A servo motor's pinion drives this wheel, the fastest one in the train after the motor: about 4,300 rpm. The motor pinion has 10 teeth of module 0.3, shift +0.4, on an axis 9.0 mm away. The ratio is 4.9:1, and 38 mN m at the motor makes a tooth force of 25 N.

Heights start at the bronze flange, 6 mm across, that the wheel runs on. The motor pinion's teeth reach from -0.3 to 1.8 mm. Another wheel passes overhead at 1.3 mm. Around it is a round well, 15.8 mm in diameter, with its floor at -0.2 mm.

The wheel turns a small pinion on its own axis. That pinion's lower end has stub teeth, module 0.3, 13 teeth, shift +0.25, 4.0 mm over the tips. Its wall is only 0.39 mm round a running bore, so don't squeeze it hard. Greased; 3,000 a year.

With 1.3 mm of height and another wheel overhead, this can only be a flat disc. I make it 1.1 mm thick, which leaves 0.2 mm above. A force of 25 N asks for no more, and the motor pinion's teeth overlap it on both sides.

The ratio gives 49 teeth, and the 9.0 mm centres a shift of +0.1. The tips come to 15.36 mm, so the well clears them by 0.22 mm.

So thin a disc can't hold a smooth shaft reliably. Its hole is broached to the stub's tooth form, and the flanks carry the torque. The press only has to keep the parts together: 0.01 mm on the stub's tips, light enough that the thin pinion keeps its running play. The hole ends at the base circle, where it misses the stub's root fillets.

The steel is stainless 420, hobbed and then hardened to 53 HRC.

The model, in CadQuery:

```python
"""First wheel."""

import math
import cadquery as cq


class Gear:
    def __init__(self, module, teeth, shift):
        self.module = module
        self.teeth = teeth
        self.shift = shift


PRESSURE_ANGLE = 20
FIRST_WHEEL = Gear(0.3, 49, 0.1)
FIRST_PINION = Gear(0.3, 13, 0.25)
BACKLASH = 0.01  # off each tooth's thickness; with the bores' play, 0.5 degrees at the output
EDGE_BREAK = 0.1


def tip_d(gear):
    return gear.module * (gear.teeth + 2 + 2 * gear.shift)


def root_d(gear):
    return gear.module * (gear.teeth - 2.5 + 2 * gear.shift)


def base_d(gear):
    return gear.module * gear.teeth * math.cos(math.radians(PRESSURE_ANGLE))


LIGHT_PRESS = 0.01  # interference on a diameter
FIRST_STUB_D = 4
STUB_PRESS = {FIRST_PINION: LIGHT_PRESS}  # on the stubs' ground tips; the thin first pinion takes less, and so keeps its running play
FIRST_WHEEL_T = 1.1


def flank(gear, radius, thinner):
    """Half the angle that a tooth takes at this radius."""
    pressure = math.radians(PRESSURE_ANGLE)
    base = gear.module * gear.teeth / 2 * math.cos(pressure)
    roll = math.acos(base / max(radius, base))
    thick = math.pi / 2 + 2 * gear.shift * math.tan(pressure) - thinner / gear.module
    return thick / gear.teeth + math.tan(pressure) - pressure - math.tan(roll) + roll


def toothed(gear, inside, outside, thinner=BACKLASH):
    """A gear's outline between the diameters inside and outside, with a tooth on +x."""
    root, tip, pitch = inside / 2, outside / 2, 2 * math.pi / gear.teeth
    middle = root + 0.4 * (tip - root)
    foot_a, middle_a, land = [flank(gear, r, thinner) for r in (root, middle, tip)]
    polar = lambda r, a: (r * math.cos(a), r * math.sin(a))
    outline = cq.Workplane("XY").moveTo(*polar(root, -foot_a))
    for k in range(gear.teeth):
        a = k * pitch
        outline = (
            outline.threePointArc(polar(middle, a - middle_a), polar(tip, a - land))
            .threePointArc(polar(tip, a), polar(tip, a + land))
            .threePointArc(polar(middle, a + middle_a), polar(root, a + foot_a))
            .threePointArc(polar(root, a + pitch / 2), polar(root, a + pitch - foot_a))
        )
    return outline.close()


def stub_socket(pinion, stub_d):
    """The broached hole that grips a pinion's stub teeth by their tips; its flanks are size on size, and end at the base circle, clear of the hobbed root fillets."""
    return toothed(pinion, base_d(pinion), stub_d - STUB_PRESS[pinion])


def rim(gear, z0, z1):
    """The tips of a gear blank from z0 to z1, with both edges broken."""
    r = tip_d(gear) / 2
    return [(r - EDGE_BREAK, z0), (r, z0 + EDGE_BREAK), (r, z1 - EDGE_BREAK), (r - EDGE_BREAK, z1)]


gear = FIRST_WHEEL
thickness = FIRST_WHEEL_T
pinion = FIRST_PINION
stub_d = FIRST_STUB_D

blank = (
    cq.Workplane("XZ")
    .polyline([(0, 0), *rim(gear, 0, thickness), (0, thickness)])
    .close()
    .revolve(360, (0, 0), (0, 1))
)
teeth = toothed(gear, root_d(gear), tip_d(gear) + 0.02).extrude(thickness)
socket = stub_socket(pinion, stub_d).extrude(thickness)

result = blank.intersect(teeth).cut(socket)
```
